A toy snake's tongue borrows its motion from a wheel's gear train, and this gear bridges the gap.

It turns on a 1.0 mm steel pin between the pin's head, 1.8 mm across with its inner face at depth 4.1 mm, and a housing wall at depth 6.0. Both depths are from the gearbox's joint plane.

All teeth are module 0.3, 20°. On one side, at 3.72 mm centres, is a nylon 9-tooth pinion shifted +0.4, depths 3.6 to 5.9. The 40-tooth gear moulded with it, 12.4 mm across, passes behind this gear and the pin's head at depths 2.4 to 3.6. Opposite, at 6.03 mm, is an acetal 26-tooth gear shifted −0.4, depths 4.4 to 5.6. The pinion turns at 900 rpm. If the tongue jams, each mesh carries 1.8 N.

Greased, enclosed, 200,000 a year.

An idler doesn't alter the overall ratio, so the two centre distances choose its size. Fifteen unshifted teeth fit both: the shifts of the neighbours already account for the odd 0.12 mm on each side.

I make it of acetal, which slides well on steel and runs quietly against the nylon pinion. The 26-tooth gear is acetal too, a pair that wears faster and can squeak when dry, so that mesh depends on its grease. The body is one plain tier from depth 4.2 to 5.9 mm. That covers the 26-tooth gear's full width and leaves 0.1 mm of end play at the pin's head and at the wall.

At a jam, 1.8 N on 1.2 mm of shared width is roughly 17 MPa in the teeth, well within acetal. The 1.08 mm bore has a 0.2 mm chamfer at the head's end, where the pin enters.

The mould parts at the inner end face. The gate sits on that face too, outside the pin's head, where its small vestige touches nothing as long as it stands less than 0.4 mm proud: the 40-tooth gear is 0.6 mm away, and the end play of the two gears can take up 0.2 mm of that.

The part in CadQuery (millimetres):

```python
"""Idler gear."""

import math
import cadquery as cq

LEAD_IN = 0.2
PIN_RUN = 1.08
PIN_HEAD = (1.8, 0.35)
MODULE, PRESSURE, BACKLASH = 0.3, 20.0, 0.05
IDLER_TEETH = 15
INNER_GEARS = (2.4, 3.6)
HUB_OUT = 5.9
IDLER_PIN = INNER_GEARS[1] + 0.15  # the depth of its head
IDLER_SEAT = IDLER_PIN + PIN_HEAD[1] + 0.1


def gear(teeth, start):
    """The outline of an involute spur gear with a tooth on +X, at height start."""
    pitch, step = MODULE * teeth / 2, 2 * math.pi / teeth
    base, root, tip = pitch * math.cos(math.radians(PRESSURE)), pitch - 1.25 * MODULE, pitch + MODULE
    middle = (root + tip) / 2

    def involute(r):
        a = math.acos(min(1, base / r))
        return math.tan(a) - a

    def half(r):
        return (MODULE * math.pi / 2 - BACKLASH / 2) / (2 * pitch) + involute(pitch) - involute(r)

    def at(r, a):
        return (r * math.cos(a), r * math.sin(a))

    outline = cq.Workplane("XY", origin=(0, 0, start)).moveTo(*at(root, -half(root)))
    for a in (k * step for k in range(teeth)):
        outline = (
            outline.threePointArc(at(middle, a - half(middle)), at(tip, a - half(tip)))
            .lineTo(*at(tip, a + half(tip)))
            .threePointArc(at(middle, a + half(middle)), at(root, a + half(root)))
            .lineTo(*at(root, a + step - half(root)))
        )
    return outline.close()


idler = (
    gear(IDLER_TEETH, IDLER_SEAT)
    .extrude(HUB_OUT - IDLER_SEAT)
    .faces(">Z")
    .workplane(origin=(0, 0, HUB_OUT))
    .hole(PIN_RUN)
)

# The chamfer of the bore at its lower mouth
idler = (
    idler.faces("<Z")
    .edges(cq.selectors.NearestToPointSelector((0, 0, IDLER_SEAT)))
    .chamfer(LEAD_IN)
)

result = idler
```
